This is the back wall of a robot's control cabinet, which stands on a steel deck. Positions are from the centre line, right positive as seen from behind, and heights are above the deck.

- Side plates: 540 mm apart, with a 36 mm radius at the top rear corner.
- The roof sheet ends 80 mm in front of the rear face, at height 899 mm.
- Deck screws: M8 from below, into M8 nuts welded on top of the panel's foot, 21 mm in front of the rear face, at 0 and ±200 mm.
- Air outlet grille: centre (0, 730), four M4 screws on a 105 mm square.
- Cable glands at height 65: M20 at -225, -180 and 100; M16 at -135.
- Push button, 22.5 mm hole: (130, 750).
- Air regulator, 0.35 kg: two M4 screws 24 mm apart, centre (30, 190).
- Dusty hall, frequent knocks; 300 a year.

One sheet can be wall, roof edge and foot at once. I bend it from 2 mm S235: the 899 mm wall turns forward at the top to meet the roof, and a 34 mm flange at the bottom lies on the deck. The flange takes the three M8 screws in 9 mm holes and stiffens the lower edge beside the glands.

The top bend has an inside radius of 34 mm. With the sheet's thickness this gives 36 mm outside, so it follows the side plates and can be welded to them along its whole length. The bottom bend is tight, 3 mm inside.

The laser cuts every opening in the flat blank. The air outlet is 112 mm across, which leaves 16 mm of sheet between it and each grille screw's hole. Powder coat suits the dusty hall. It is too thin to hide a weld bead, so the welds are ground flush first.

CAD program (build123d, mm):

```python
"""Rear panel. Z = 0 is the floor, 150 below the deck's top; the rear face is at X = 10, X points forward, and Y points left as seen from behind."""

from typing import NamedTuple
from build123d import *

CLEAR = {2.5: 2.9, 3: 3.4, 4: 4.5, 5: 5.5, 6: 6.6, 8: 9, 10: 11, 12: 13.5}  # ISO 273
SUNK_HEAD = 2.24
ARM_FACE = 1050
SINK = 0.5  # depth of a countersunk head under the surface; this panel has none
DECK_Z = 150
CAB_X, CAB_W, SHEET, CAB_CORNER = (10, 900), 540, 2, 36
SLOPE_TOP, SLOPE_FOOT, HOOD_SEAM, SHELL_FLANGE = 686, 752, 90, 34
SHELL_BOLTS = (-200, 0, 200)
PANEL_HOLE = 22.5
VENT_HOLE = 112
FAN_SCREWS = 105
OUTLET_AT, GLAND_Z, RELEASE_AT, REGULATOR_AT, REGULATOR_BOLTS = (0, 880), 215, (130, 900), (30, 340), 24  # on the rear panel
GLANDS = {"mains": (-225, 20), "motor": (-180, 20), "sensor": (-135, 16), "air": (100, 20)}  # place, thread
UP = (0, 0, 1)
ON = (Align.CENTER, Align.CENTER, Align.MIN)
UNDER = (Align.CENTER, Align.CENTER, Align.MAX)


def grid(dx, dy, centre=(0, 0)):
    return [(centre[0] + i * dx / 2, centre[1] + j * dy / 2) for i in (-1, 1) for j in (-1, 1)]


class Bore(NamedTuple):
    at: tuple
    along: tuple
    d: float
    depth: float
    through: bool = True
    tap: float = 0
    thread: float = 0
    sink: float = 0
    ream: bool = False


def clear(points, z, along, m, depth, sunk=False):
    return [Bore((*p, z), along, CLEAR[m], depth, sink=SUNK_HEAD * m * sunk) for p in points]


def drill(holes):
    """Cuts the holes out of the piece that is being built."""
    for kind in dict.fromkeys(h[2:] for h in holes):
        d, depth, _, tap, thread, sink, _ = kind
        with Locations(*[Plane(h.at, z_dir=-Vector(h.along)) for h in holes if h[2:] == kind]):
            if depth > thread:
                Cylinder(d / 2, depth, align=UNDER, mode=Mode.SUBTRACT)
            if tap:
                Cylinder(tap / 2, thread, align=UNDER, mode=Mode.SUBTRACT)
            if sink:
                Cone(d / 2, sink / 2, (sink - d) / 2, align=UNDER, mode=Mode.SUBTRACT)
                Cylinder(sink / 2, 2 * SINK, align=ON, mode=Mode.SUBTRACT)


class Fold(NamedTuple):
    """A bent sheet: the corners of its right-hand face in XZ, with its length along Y."""
    corners: list
    t: float
    length: float
    radii: tuple = ()  # inside; 1.5 thicknesses if left out

    @property
    def inside(self):
        return self.radii or (1.5 * self.t,) * (len(self.corners) - 2)


def folded(fold):
    """The section of a bent sheet, on the plane where its length ends."""
    points = [Vector(*p) for p in fold.corners]
    left = [Vector(a.Y - b.Y, b.X - a.X).normalized() for a, b in zip(points, points[1:])]
    inner = [p + (a + b) * (fold.t / (1 + a.dot(b))) for p, a, b in zip(points, left[:1] + left, left + left[-1:])]
    with BuildSketch(Plane.XZ.offset(-fold.length / 2)) as sketch:
        Polygon(*[(p.X, p.Y) for p in points + inner[::-1]], align=None)
        for outside, inside, a, b, r in zip(points[1:], inner[1:], left, left[1:], fold.inside):
            if a.cross(b).Z < 0:
                outside, inside = inside, outside
            fillet(sketch.vertices().sort_by_distance(inside)[0], r)
            fillet(sketch.vertices().sort_by_distance(outside)[0], r + fold.t)
    return sketch.sketch


def shell_bolts():
    return [(x, y) for x in (CAB_X[0] + SHELL_FLANGE - 13, CAB_X[1] - SHELL_FLANGE + 13) for y in SHELL_BOLTS]


SHELL = [(CAB_X[1], DECK_Z), (CAB_X[1], SLOPE_FOOT), (SLOPE_TOP, ARM_FACE - 1), (CAB_X[0], ARM_FACE - 1), (CAB_X[0], DECK_Z)]
REAR = Fold([(HOOD_SEAM, ARM_FACE - 1), *SHELL[3:], (CAB_X[0] + SHELL_FLANGE, DECK_Z)], SHEET, CAB_W, (CAB_CORNER - SHEET, 3))
BACK = Plane((CAB_X[0], 0, 0), x_dir=(0, -1, 0), z_dir=(-1, 0, 0))


def vent_sketch(at):
    with BuildSketch() as sketch:
        with Locations(at):
            Circle(VENT_HOLE / 2)
        with Locations(*grid(FAN_SCREWS, FAN_SCREWS, at)):
            Circle(CLEAR[4] / 2)
    return sketch.sketch


def regulator_spots():
    return [(side * REGULATOR_BOLTS / 2, 0) for side in (-1, 1)]


with BuildPart() as part:
    extrude(folded(REAR), amount=CAB_W)
    extrude(BACK * vent_sketch(OUTLET_AT), amount=-SHEET, mode=Mode.SUBTRACT)
    with BuildSketch(BACK):
        for x, thread_d in GLANDS.values():
            with Locations((x, GLAND_Z)):
                Circle(thread_d / 2 + 0.2)
        with Locations(RELEASE_AT):
            Circle(PANEL_HOLE / 2)
        with Locations(REGULATOR_AT), Locations(*regulator_spots()):
            Circle(CLEAR[4] / 2)
    extrude(amount=-SHEET, mode=Mode.SUBTRACT)
    drill(clear(shell_bolts()[:3], DECK_Z, UP, 8, SHEET))

result = part.part
```
